The pole of a desk lamp folds down into its base. This bracket joins the pole's fork to the base tray. Datum: the pivot's axis, at mid-width; y to the rear, z up.

- Fork: cheeks 10 mm apart inside, with a steel washer, 15 x 1 mm, against each. An M5 screw clamps them with 285 N. The joint must turn with steady friction.
- Tray: a socket 26 x 30 mm and 4 mm deep, floor at z = −22, centre y = −10.3. A notch 22.4 mm wide runs on to y = 6.7.
- Holes in the socket's 2 mm floor: 3.4 mm at x = ±6.5, y = 0.7; 2.6 mm at x = 0, y = −20.
- The folded pole passes over the front hole at z = −16.1.
- Moments about the pivot: 1.8 N m when folding forward, 1.3 N m when raising.

Dry rooms; 100,000 a year.

Raising the pole lifts the front of this bracket, so the foot has a long toe with its own screw. That screw sits 26.7 mm from the tail's rear edge and holds 1.3 N m / 0.0267 m = 49 N. Its pad is 5.2 mm high, which leaves about 0.7 mm under the folded pole.

Folding forward loads the two rear screws. They bite 9 mm deep pilot holes in a block 11 mm high, and a tail extends 6 mm behind them, about two screw diameters.

The eye is 8 mm wide to fill the space between the washers. Its faces are recessed so that only a rim from 5.5 to 7.5 mm radius rubs. On this side of the washers the friction radius is then about 6.5 mm.

I mould it in PA6-GF30, which is stiff and holds screw threads well. The mould splits on the middle plane. The post is hollow from below, which avoids a thick section.

The part in FreeCAD (millimetres):

```python
"""Pivot lug. An eye on a hollow post, on a wide foot with a long toe and a short tail; its origin is the pivot."""

import math

import FreeCAD as App
import Part
from FreeCAD import Vector

DRAFT, FINE_DRAFT = 1, 0.5
CHANNEL_Z = 10
FLOOR_T = 2
FOLD_HOLE = 5.2
FOLD_R = 7.5
FOLD_Y = 70
FOLD_Z = 28
LUG_W, LUG_FOOT_W, LUG_TOE, LUG_POST, LUG_Y, LUG_Z = 8, 26, 22, 8, 70.7, 6  # the foot lies in a socket in the channel's floor
LUG_PITCH = 13
LUG_BOSS = 7
LUG_PILOT = 2.5
LUG_DEEP = 9
LUG_TAIL, LUG_TAIL_W, LUG_TAIL_H = 6, 22, 5.5  # two screw diameters behind the screws, as high as their full thread
TOE_Y = 50
TOE_PAD = 6
TOE_H = 5.2
TOE_PILOT = 1.8


floor, post, block = LUG_Z - FOLD_Z, LUG_Y - FOLD_Y, LUG_DEEP + FLOOR_T


def bore(x, y, radius, slack, depth):
    return Part.makeCone(radius + slack, radius - slack, depth, Vector(x, y, floor))


def prism(points, direction):
    return Part.Face(Part.makePolygon(points + points[:1])).extrude(direction)


def drafted(y, length, height, width):
    """A block on the floor, whose ends and top fall away from x = 0 to both sides."""
    x = width / 2
    inset = x * math.tan(math.radians(FINE_DRAFT))
    back, front, top = y - length / 2, y + length / 2, floor + height
    plan = prism([Vector(-x, back + inset, floor), Vector(0, back, floor), Vector(x, back + inset, floor),
                  Vector(x, front - inset, floor), Vector(0, front, floor), Vector(-x, front - inset, floor)],
                 Vector(0, 0, 2 * height))
    elevation = prism([Vector(-x, back - 1, floor), Vector(x, back - 1, floor), Vector(x, back - 1, top - inset),
                       Vector(0, back - 1, top), Vector(-x, back - 1, top - inset)],
                      Vector(0, length + 2, 0))
    return plan.common(elevation)


blocks = []
for ahead, length, height, width in ((LUG_TOE / 2, LUG_TOE + LUG_POST, CHANNEL_Z - LUG_Z, LUG_FOOT_W),  # foot
                                     (-LUG_TAIL / 2, LUG_TAIL, LUG_TAIL_H, LUG_TAIL_W),  # tail
                                     (LUG_Y - TOE_Y, TOE_PAD, TOE_H, TOE_PAD),  # pad of the toe's screw
                                     (0, LUG_POST - 0.1, block, LUG_PITCH + LUG_BOSS), (0, LUG_POST - 0.2, -floor, LUG_W - 0.6)):  # screw block, post
    blocks.append(drafted(post - ahead, length, height, width))
lug = blocks[0].multiFuse(blocks[1:]).removeSplitter()

rim = FOLD_R - LUG_W / 2 * math.tan(math.radians(DRAFT))
eye = [Part.makeCone(FOLD_R, rim, LUG_W / 2, Vector(0, 0, 0), Vector(side, 0, 0)) for side in (1, -1)]
lug = lug.fuse(eye[0].fuse(eye[1])).removeSplitter()
for side in (1, -1):  # the eye rubs on its rims only
    lug = lug.cut(Part.makeCylinder(FOLD_R - 2, LUG_W / 2, Vector(2 * side, 0, 0), Vector(side, 0, 0)))
lug = lug.cut(bore(0, post, LUG_POST / 4, 0.1, -floor - FOLD_R))
for x in (-LUG_PITCH / 2, LUG_PITCH / 2):
    lug = lug.cut(bore(x, post, LUG_PILOT / 2, 0.04, LUG_DEEP))
lug = lug.cut(bore(0, TOE_Y - FOLD_Y, TOE_PILOT / 2, 0.03, TOE_H + 0.1))  # out through the top of the pad
lug = lug.cut(Part.makeCylinder(FOLD_HOLE / 2, LUG_W, Vector(-LUG_W / 2, 0, 0), Vector(1, 0, 0)))

result = lug.removeSplitter()
Part.show(result)
```
